The top of a pod cart's mast needs a closing panel that also carries the controls. Forty a year, seen and touched by every operator.

Measure from the mast's front face (y = 0, rearward positive) and its mid plane. Two posts stand with their inner faces at x = ±146, from y = 4 to 64. Behind them a sheet cover has its outer faces at x = ±147.7 and y = 150. The panel rests on a thick head plate, 2 mm below the posts' tops, and should end level with them.

The head plate has M10 threads at x = ±110, y = 42, which also serve lifting eyes. It is open for wiring at x = -118 to -64, y = 76 to 120 (stop button, 22.3 mm hole); x = ±42, y = 48 to 112 (gauge housing, screws for 2.9 mm at x = ±32, y = 59, grommet for 16 mm at x = 0, y = 86); and x = 62 to 122, y = 80 to 112 (a reset button and a lamp, 12 mm each). The stop may be struck with 200 N.

Being 2 mm below the posts' tops, the head plate sets the thickness: a 2 mm sheet ends level with them.

The outline has a step. Between the posts it is 291 mm wide, 0.5 mm clear at each side for paint and scatter in the mast's width. Behind y = 65 it widens to 295.4 mm and covers the top edge of the rear cover, so the gap under it doesn't show from above.

The stop button sits in the middle of its opening, at x = -91, y = 98. If 200 N bend the sheet across the 44 mm opening, with the button's hole taken off, it sees 2,200 / 21 = 104 MPa, below the alloy's yield of about 190. Reset and lamp stand 32 mm apart, which leaves room for their nuts.

Two 11 mm holes let the M10 screws hold the panel; take them out and the eyes go in. Aluminium 5052-H32 is laser cut flat, and the edges are broken on both faces because hands rest here.

The part in build123d (millimetres):

```python
"""Control plate. Drops between the posts with a gap, and laps the rear cover behind them."""

from build123d import *

CLEARANCE = {3: 3.4, 4: 4.5, 5: 5.5, 6: 6.6, 8: 9, 10: 11}
DOWN = (0, 0, -1)
STANDING = (Align.CENTER, Align.CENTER, Align.MIN)


def pm(size):
    return size, -size


def grid(us, vs):
    return [(u, v) for u in us for v in vs]


MAST_X = 146
MAST_D = 150
POST_REAR = 64
PANEL_T = 2
COVER_T = 1.5
COVER_GAP = 0.5
REAR_GAP = 0.2  # a side; the rear cover's flanges spring by this much as their screws draw them in
COVER_X = MAST_X - COVER_GAP
REAR_X = MAST_X + REAR_GAP
GROMMET_D = 16
EYE_HOLES = grid(pm(110), [42])  # M10 for lifting eyes, closed by the panel's screws
STOP_AT = (-91, 98)
RESET_AT, LAMP_AT = (76, 95), (108, 95)
GAUGE_SCREWS = grid(pm(32), [59])
GAUGE_LEAD = (0, 86)


def at_z(z, points):
    return [(x, y, z) for x, y in points]


def along(points, way, start=0):
    return Locations(*[Plane(Vector(p) + Vector(way) * start, z_dir=way) for p in points])


def boss(points, way, d, length, start=0, mode=Mode.ADD):
    with along(points, way, start):
        Cylinder(d / 2, length, align=STANDING, mode=mode)


def drilled(points, way, d, depth, start=0):
    boss(points, way, d, depth, start, Mode.SUBTRACT)


def outline(plane, corners):
    """A closed sketch through corners (u, v) or (u, v, radius)."""
    with BuildSketch() as flat:
        with BuildLine():
            Polyline(*[c[:2] for c in corners], close=True)
        make_face()
        for c in corners:
            if len(c) == 3:
                fillet(flat.vertices().sort_by_distance((*c[:2], 0))[0], c[2])
    return plane * flat.sketch


t, step = PANEL_T, POST_REAR + 2 * COVER_GAP
half = [(COVER_X, 0, 2), (COVER_X, step), (REAR_X + COVER_T, step, 1), (REAR_X + COVER_T, MAST_D, 3)]
with BuildPart() as plate:
    extrude(outline(Plane.XY, half + [(-x, *rest) for x, *rest in half[::-1]]), t, DOWN)
    drilled(at_z(0, EYE_HOLES), DOWN, CLEARANCE[10], t)
    drilled(at_z(0, [STOP_AT]), DOWN, 22.3, t)  # IEC 60947 panel hole
    drilled(at_z(0, [RESET_AT, LAMP_AT]), DOWN, 12.2, t)
    drilled(at_z(0, GAUGE_SCREWS), DOWN, CLEARANCE[3], t)
    drilled(at_z(0, [GAUGE_LEAD]), DOWN, GROMMET_D, t)

result = plate.part
```
